- Seal for the slot along the top of a linear module. The carriage passes along it, two shifts a day for five years, in water-based mist.
- Datum: outer face of the idle end; x along, y from the middle, z from the module's top.
- The slot is 70 wide. Magnetic tapes, 3 wide, run along it at y ±38.5.
- Clamps hold the ends with M4 pairs, y ±30, at x 6 and x 1,172. Each clamp is 12 wide. Slack must be taken up at the second.
- In the carriage two rollers, 83.4 long, lift the strip to z 11.5. Two more, 45 mm further out, lay it down again, so it can bend at a radius of 30.
- The carriage travels 920 mm.
- 100 strips a year.

Bending decides this part. At a radius of 30 mm the stress is E x t / 2R. With 0.15 mm that is 193,000 x 0.15 / 60 = 480 MPa, about half the yield of spring-hard 301, so the hump stays elastic and travels with the carriage. At 0.3 mm it would reach about 960 MPa and keep its bends. The strip passes through these bends on every stroke, so its fatigue life still has to be tested.

It is 82 mm wide: 6 mm of lap on each side of the slot, enough to cover both tapes, and narrower than the rollers.

The outline and holes are laser cut flat, and nothing is formed. The idle end has two round 4.5 mm holes. The other end has slots 3 mm longer, so the fitter can pull the strip straight before clamping it. Stainless steel needs no coating that rollers could wear off.

The part in FreeCAD (millimetres):

```python
"""Floor cover strip."""

import math

import FreeCAD as App
import Part
from FreeCAD import Vector

LENGTH = 1223  # of the base profile
AT = 126  # where the carriage stands
CLEARANCE = {3: 3.4, 4: 4.5, 5: 5.5, 6: 6.6, 8: 9}
END = 12  # end plates
LID_LENGTH = 56
STRIP_WIDTH = 82
STRIP, STRIP_RISE, STRIP_BEND = 0.15, 11.5, 30
STRIP_SET = 3  # slots at the motor end take up the slack
STRIP_PLAY = 0.6  # under the rollers that lay it down; the magnets draw it home
CLAMP_WIDTH, CLAMP_SCREWS = 12, 60
TABLE_GAP = 1
ROLLER_D = 10
LIFT_ROLLER = (41, STRIP_RISE - TABLE_GAP - ROLLER_D / 2)
PRESS_ROLLER = (86, STRIP + STRIP_PLAY - TABLE_GAP + ROLLER_D / 2)
SIDES = (-1, 1)


def folded(line, thickness, radius):
    """The section of a bent sheet about its middle line."""
    normal = Vector(0, -1, 0)
    points = [Vector(x, 0, z) for x, z in line]
    ways = [(b - a).normalize() for a, b in zip(points, points[1:])]
    middle_radius = radius + thickness / 2
    left, right = [], []
    for side, edges in ((1, left), (-1, right)):
        shift = side * thickness / 2
        start = points[0] + normal.cross(ways[0]) * shift
        for point, before, after in zip(points[1:], ways, ways[1:]):
            across, across_after = normal.cross(before), normal.cross(after)
            turn = 1 if before.cross(after).dot(normal) > 0 else -1
            lead = middle_radius * math.tan(before.getAngle(after) / 2)
            bend_start = point - before * lead + across * shift
            bend_end = point + after * lead + across_after * shift
            center = point - before * lead + across * (turn * middle_radius)
            outward = (across + across_after).normalize() * (-turn)
            bend_middle = center + outward * (middle_radius - turn * shift)
            edges.append(Part.LineSegment(start, bend_start).toShape())
            edges.append(Part.Arc(bend_start, bend_middle, bend_end).toShape())
            start = bend_end
        end = points[-1] + normal.cross(ways[-1]) * shift
        edges.append(Part.LineSegment(start, end).toShape())
    across_start = normal.cross(ways[0]) * (thickness / 2)
    across_end = normal.cross(ways[-1]) * (thickness / 2)
    first = Part.makeLine(points[0] + across_start, points[0] - across_start)
    last = Part.makeLine(points[-1] - across_end, points[-1] + across_end)
    return Part.Face(Part.Wire(right + [last] + left[::-1] + [first]))


def slot(x, y, length, d, z, height):
    """A slot along x, with its length from center to center."""
    h, r = length / 2, d / 2
    a, b = Vector(x - h, y - r, z), Vector(x + h, y - r, z)
    c, e = Vector(x + h, y + r, z), Vector(x - h, y + r, z)
    wire = Part.Wire([
        Part.LineSegment(a, b).toShape(),
        Part.Arc(b, Vector(x + h + r, y, z), c).toShape(),
        Part.LineSegment(c, e).toShape(),
        Part.Arc(e, Vector(x - h - r, y, z), a).toShape(),
    ])
    return Part.Face(wire).extrude(Vector(0, 0, height))


motor_end = END + LENGTH
clamps_at = (CLAMP_WIDTH / 2, motor_end - LID_LENGTH - 1 - CLAMP_WIDTH / 2)


def strip_line():
    """The strip lies on the side covers, and climbs over the rollers inside the carriage. The hump is elastic, and travels with the carriage."""
    run = PRESS_ROLLER[0] - LIFT_ROLLER[0]
    drop = 2 * STRIP_BEND + STRIP - STRIP_RISE
    slope = math.asin((2 * STRIP_BEND + STRIP) / math.hypot(run, drop)) - math.atan2(drop, run)
    lead = (STRIP_BEND + STRIP / 2) * math.tan(slope / 2)
    foot, crest, z = PRESS_ROLLER[0] - lead, LIFT_ROLLER[0] + lead, STRIP / 2
    return [(0, z), (AT - foot, z), (AT - crest, z + STRIP_RISE), (AT + crest, z + STRIP_RISE), (AT + foot, z), (clamps_at[1] + CLAMP_WIDTH / 2, z)]


section = folded(strip_line(), STRIP, STRIP_BEND)
section.translate(Vector(0, -STRIP_WIDTH / 2, 0))
strip = section.extrude(Vector(0, STRIP_WIDTH, 0))

for k in SIDES:
    y = k * CLAMP_SCREWS / 2
    strip = strip.cut(Part.makeCylinder(CLEARANCE[4] / 2, 3 * STRIP, Vector(clamps_at[0], y, -STRIP)))
    strip = strip.cut(slot(clamps_at[1], y, STRIP_SET, CLEARANCE[4], -STRIP, 3 * STRIP))

result = strip
Part.show(result)
```
